The white skin of a robot's neck must leave no gap over 5 mm while the head nods 22° each way. Its datum is the point on the nod axis straight ahead of the upright neck axis, which lies 25 mm behind. The head's opening is a sphere of 48 mm radius about the datum; behind, it is a 39 mm radius tube bent round the nod axis at 35 mm. Below, the neck turns in a fixed collar of 67.6 mm bore, from 62 to 69 mm down. The piece is carried on a 50 mm flange 49 mm down, under the head's yoke. Through that joint pass a 30 mm pilot, four 4.5 mm screw sleeves on a 42 mm circle at 70°, 135°, 225° and 290°, and a 3 mm dowel at 90°. The yoke keeps inside 42.5 mm radius at the ball. The head turns on two cheeks, 33 to 41 mm out on each side, whose ends are rounded to 13 mm radius about the nod axis. Drivers come from both sides to the nod axis, and from the left to the servo's four screws, 14 mm ahead of it and 34 mm behind, 5 mm above and below. Quantity: 20 a year.

A surface turned about the nod axis keeps its distance as the head moves. So the top is a ball of 46 mm radius and the nape a tube of 37 mm radius, both 2 mm inside the head's opening. The upright part is 64 mm across and clears the collar by 1.8 mm.

These blended shapes, hollow with a floor inside, suit sintered PA12. It is printed upright and painted white. The wall is 2 mm, which leaves the yoke 1.5 mm.

A 2.5 mm web lies between flange and yoke, so the sleeve needs no screws of its own. Its holes clear pilot and screw sleeves by 0.25 mm. The steel sleeves carry the clamp, not the nylon.

The rim lies 7 mm below the axis in front and rises to 19.6 mm above it behind, so that bowing opens no gap at the nape. Notches of 19 mm radius at both ends of the axis let a driver in, and a 7 mm slot on the left reaches the remaining screw.

The model, in build123d:

```python
"""Neck sleeve.

The origin lies on the upright neck (yaw) axis at the height of the nod (pitch) axis, 25 mm behind the datum.
Seen from the front, x points right, y back and z up. PIVOT_Z, GUARD_Z, SHAFT_TOP and SLEEVE_FROM are heights above the table.
"""

import math
from build123d import *

PIVOT_Y, PIVOT_Z = -25, 235  # the pitch axis lies ahead of the yaw axis, under the head's centre of mass
THROAT_X = 39
GUARD_Z = 209
SHAFT_TOP = 186
SHAFT_PILOT_D = 29.95
SHAFT_PCD = 42
LIMITER_D = 4.5
SERVO_MID = 10
SERVO_HOLES = [(SERVO_MID + x, y) for x in (-24, 24) for y in (-5, 5)]
SLEEVE_D, SLEEVE_FROM = 64, 166
SLEEVE_WALL, SLEEVE_WEB, PILOT_PLAY = 2, 2.5, 0.25
BALL_R, BALL_PLAY = 46, 2  # its top is a ball about the pitch axis, and the head runs so far from it
NAPE_R, NAPE_ARM = THROAT_X - BALL_PLAY, 35  # behind, a round nape curves about the same axis, so that this gap stays the same as the head nods
BALL_RIM, RIM_RISE_Y, BALL_BLEND = (-7, 22), 3, 8  # height over the pivot of the line that cuts the rim, in front and 1 mm behind the nape, and the y where it starts to rise
ACCESS_D, PIVOT_NOTCH_R = 7, 19
YOKE_ANGLES = (70, 135, 225, 290)
M3_CLEAR = 3.4
UP = (Align.CENTER, Align.CENTER, Align.MIN)


def polar(diameter, angles):
    return [(diameter / 2 * math.cos(math.radians(a)), diameter / 2 * math.sin(math.radians(a))) for a in angles]


def front(y):
    """Sketch plane at y with x across and z up; it extrudes forward."""
    return Plane.XZ.offset(-y)


def neck_body(inset, blend=0):
    """What lies so far under the neck's skin, from the pitch axis: the ball, the nape, which starts as a smaller ball on the yaw axis, and the upright neck."""
    start = Plane.XY.rotated((-math.degrees(math.acos(-PIVOT_Y / NAPE_ARM)), 0, 0))
    with BuildSketch(start) as nape:
        with Locations((0, NAPE_ARM)):
            Circle(NAPE_R - inset)
        split(bisect_by=front(NAPE_ARM / 3), keep=Keep.BOTTOM)
    with BuildPart() as solid:
        revolve(nape.sketch, Axis.X, 90)
        revolve(nape.sketch.split(Plane.YZ), Axis((0, 0, 0), start.y_dir), 180)
        Sphere(BALL_R - inset, rotation=(0, -90, 0))
        if blend:
            fillet(solid.edges(Select.NEW).filter_by(lambda e: e.center().Z < 1), blend)
        with Locations((0, -PIVOT_Y, SLEEVE_FROM - PIVOT_Z)):
            Cylinder(SLEEVE_D / 2 - inset, GUARD_Z - SLEEVE_FROM, rotation=(0, 0, 90), align=UP)
        if blend:
            fillet(solid.edges(Select.NEW).filter_by(GeomType.LINE, reverse=True), blend)
    return solid.part


web, pilot = SHAFT_TOP - PIVOT_Z, SHAFT_PILOT_D / 2 + PILOT_PLAY
(low, high), ahead, behind = BALL_RIM, PIVOT_Y - BALL_R - 1, PIVOT_Y + NAPE_ARM + NAPE_R + 1
outside, inside = (neck_body(inset, BALL_BLEND + inset) for inset in (0, SLEEVE_WALL))
with BuildPart() as sleeve:
    with Locations((0, PIVOT_Y, 0)):
        add(outside)
        add(inside, mode=Mode.SUBTRACT)
    with BuildSketch(Plane.YZ):  # the rim rises behind, so that no gap opens for a finger as the head bows
        Polygon((ahead, low), (RIM_RISE_Y, low), (behind, high), (behind, 2 * BALL_R), (ahead, 2 * BALL_R), align=None)
        with Locations((PIVOT_Y, 0)):  # notches clear the cheeks, and let a driver reach the screws round the pivot
            Circle(PIVOT_NOTCH_R)
    extrude(amount=BALL_R + 1, both=True, mode=Mode.SUBTRACT)
    with BuildSketch(Plane.YZ):  # and the servo's lower rear one
        with Locations([(PIVOT_Y + y, z) for y, z in SERVO_HOLES if z < 0 < y]):
            SlotCenterPoint((0, 10), (0, 0), ACCESS_D)
    extrude(amount=-BALL_R - 1, mode=Mode.SUBTRACT)
    with BuildSketch(Plane.XY.offset(web)):  # the web lies between the shaft's flange and the yoke
        Circle(SLEEVE_D / 2 - 1)
        Circle(pilot, mode=Mode.SUBTRACT)
        with Locations(polar(SHAFT_PCD, YOKE_ANGLES)):
            Circle(LIMITER_D / 2 + PILOT_PLAY, mode=Mode.SUBTRACT)
        with Locations(polar(SHAFT_PCD, [90])):  # for the dowel
            Circle(M3_CLEAR / 2, mode=Mode.SUBTRACT)
    extrude(amount=SLEEVE_WEB)

result = sleeve.part
```
